A robot's suspension rocks slowly, up to ±15°, on hardened steel pins of 34.96 mm. Each pivot has a steel housing bored 39 mm, with one of these bearings in either end; the shortest housing is 36 mm long, and grease enters at its middle, from a 3 mm hole in the pin. A fixed thrust face stands 2.9 mm from each end of the housing, and 0.4 mm of that must remain as play. The same gap holds an O-ring of 43 mm bore and 3.5 mm cord, which needs something to sit on. The worst radial load on one bearing is 17 kN, with sideways thrust as well. Washing is frequent, grease is renewed after it, and 60 are used each year.

Slow rocking under shock load, with grease and some water, suits phosphor bronze on a hardened pin. The bush is turned from cored bar, so little is bored away.

In the shortest housing two lengths of 15 mm leave 6 mm between them, which keeps the grease hole open. The pressure is then 17,000 / (35 × 15) = 32 MPa, which this bronze bears because the rocking is slow and greased.

A flange takes the sideways thrust, so no loose washer is needed. It is 2.9 − 0.4 = 2.5 mm thick, and 43 mm across to carry the O-ring, which is squeezed from 3.5 to 2.9 mm.

The outside is turned to 39.06 mm for a press fit in the 39 mm bore. Pressing closes the 2 mm wall inward, so the bore is turned to 35.05 mm and ends near 35 mm, a running fit on the pin. Chamfers start it squarely.

The model, in OpenSCAD:

```openscad
// Pivot bush.

$fn = 96;

PIN_D = 35;
BUSH_D = 39;
BUSH_L = 15;
BUSH_FLANGE_D = 43;
BUSH_FLANGE_T = 2.5;

edge = 0.5;  // lead-in chamfer on the square outside corners

r = (BUSH_D + 0.06) / 2;
bore = (PIN_D + 0.05) / 2;
flange_r = BUSH_FLANGE_D / 2;

// The section (r, z) of the bush.
module half_section() {
    polygon([
        [bore, BUSH_FLANGE_T - edge],
        [bore + edge, BUSH_FLANGE_T],
        [flange_r - edge, BUSH_FLANGE_T],
        [flange_r, BUSH_FLANGE_T - edge],
        [flange_r, edge],
        [flange_r - edge, 0],
        [r, 0],
        [r, -BUSH_L + edge],
        [r - edge, -BUSH_L],
        [bore + edge, -BUSH_L],
        [bore, -BUSH_L + edge]
    ]);
}

// its bore closes to 35 H8 as it is pressed in
rotate_extrude() half_section();
```
